A farm cart carries its battery packs in a bay that is open on both sides. One panel design must close either side: as a fold-down door on the right, and as a fixed cover on the left. 400 a year, outdoors, IP54.

Datum: x from the bay's middle, y outward from the bay's side faces, z up from the underside of its floor.

- Side faces run from x = ±92 to ±122. A foam gasket on them, on the floor's edge and on the chassis side above z 326 is squeezed to 2 mm, which takes 150 N at the panel's top.
- M5 screws or stops at x ±106, z 28 and 151.
- A rain ledge overhead: underside at z 336, reaching y 32, x ±119. At x ±106, y 21 it offers 6 mm latch pins (door) or M5 screws from above (cover).
- Hinge leaves bear upward at z −6.35, with M5 screws at x ±45 and ±75, y −10.
- A stiffening hat section is welded to the inner face, up to x ±56, z 56 to 318.

Two duties for one panel mean that every hole pattern goes into both copies. That costs a few seconds of laser time and saves a second part.

I cut it from 1.52 mm DC01 and fold it, which suits 400 a year and lets the hat section be welded on. The flat face stands at y 2, where the gasket is down to its squeezed thickness.

The top edge folds outward by 30 mm and lies under the rain ledge, so water runs off in front of the joint. Its two 6.4 mm holes serve both uses: they pass a 6 mm latch pin with 0.4 mm of play, or hold an M5 clinch nut. The lip's top lies at z 334.8, 1.2 mm below the ledge, because the door swings up to it. The lip's inner edge is 349 mm above the hinges' axis but only 30 mm outside it, so with no gap a lip 0.3 mm too high would hold the door's top 3.5 mm open (0.3 × 349 / 30), where the latch pins miss their holes. On the fixed cover, a large M5 washer 1.2 mm thick fills the gap at each ledge screw.

The bottom edge folds inward by 20 mm over a width of 216 mm. This return stiffens the edge against the gasket and carries four clinch nuts for the hinges. It passes 4.8 mm below the bay's floor. Four 5.5 mm holes in the face take the M5 screws or stops.

CAD program (CadQuery, mm):

```python
"""Bay cover, drawn in place on the cart's left: y from the cart's middle, z from the ground. The brief's datum lies at y 255, z 244."""

import cadquery as cq

THIN = 1.52
KEEL_T = 6.35
CLEAR = {3: 3.4, 4: 4.5, 5: 5.5, 6: 6.6, 8: 9, 10: 11, 12: 13.5, 16: 16.5, 20: 20.5}
CLINCH_HOLE = {4: 5.4, 5: 6.4}
GASKET_GAP = 2
LEDGE_GAP = 1.2  # from the rain ledge's underside, at COVER_TOP, down to the lip, so that the door swings clear
SIDE_Y = 255
BAY_LOW = 244
COVER_X, COVER_TOP, COVER_LIP, LIP_CORNER, COVER_RETURN = 119, 580, 287, 9, (108, 20)
COVER_Y, COVER_LOW = SIDE_Y + GASKET_GAP, BAY_LOW - KEEL_T
COVER_SCREW_X, COVER_SCREW_Z, LEDGE_SCREW_Y = 106, (272, 395), 276
HINGE_X = 60
HINGE_Y = 230
HINGE_PITCH = 30

COVER_SCREWS = [(side * COVER_SCREW_X, z) for side in (-1, 1) for z in COVER_SCREW_Z]
LEDGE_HOLES = [(side * COVER_SCREW_X, LEDGE_SCREW_Y) for side in (-1, 1)]
HINGE_NUTS = [
    (side * (HINGE_X + way * HINGE_PITCH / 2), HINGE_Y + HINGE_PITCH / 2) for side in (-1, 1) for way in (-1, 1)
]

half, reach = COVER_RETURN
lip_z = COVER_TOP - LEDGE_GAP
inner_y = COVER_Y + THIN
floor_z = COVER_LOW + THIN

cover = (
    cq.Workplane("YZ")
    .polyline([
        (COVER_Y, COVER_LOW),
        (inner_y, COVER_LOW),
        (inner_y, lip_z - THIN),
        (COVER_LIP, lip_z - THIN),
        (COVER_LIP, lip_z),
        (COVER_Y, lip_z),
    ])
    .close()
    .extrude(COVER_X, both=True)
    .edges("|X and <Y and >Z").fillet(2 * THIN)
    .edges(cq.selectors.NearestToPointSelector((0, inner_y, lip_z - THIN))).fillet(THIN)
    .edges("|Z and >Y").fillet(LIP_CORNER)
    .edges("|Y and <Z").fillet(5)
)

notch = (
    cq.Workplane("XY", origin=(0, COVER_Y, COVER_LOW - 1))
    .box(2 * (half + 2), 10, 3 * THIN + 1, centered=(True, True, False))
)

# a return under the floor stiffens the lower edge and takes the door's hinges
hinge_return = (
    cq.Workplane("YZ")
    .polyline([
        (COVER_Y, COVER_LOW + reach),
        (COVER_Y, floor_z),
        (COVER_Y - reach, floor_z),
        (COVER_Y - reach, COVER_LOW),
        (inner_y, COVER_LOW),
        (inner_y, COVER_LOW + reach),
    ])
    .close()
    .extrude(half, both=True)
    .edges("|X and >Y and <Z").fillet(2 * THIN)
    .edges(cq.selectors.NearestToPointSelector((0, COVER_Y, floor_z))).fillet(THIN)
)

screw_holes = (
    cq.Workplane("XZ", origin=(0, COVER_Y, 0))
    .pushPoints(COVER_SCREWS)
    .circle(CLEAR[5] / 2)
    .extrude(5, both=True)
)
ledge_holes = (
    cq.Workplane("XY", origin=(0, 0, COVER_TOP))
    .pushPoints(LEDGE_HOLES)
    .circle(CLINCH_HOLE[5] / 2)
    .extrude(5, both=True)
)
hinge_holes = (
    cq.Workplane("XY", origin=(0, 0, COVER_LOW))
    .pushPoints(HINGE_NUTS)
    .circle(CLINCH_HOLE[5] / 2)
    .extrude(5, both=True)
)

result = cover.cut(notch).union(hinge_return).cut(screw_holes).cut(ledge_holes).cut(hinge_holes)
```
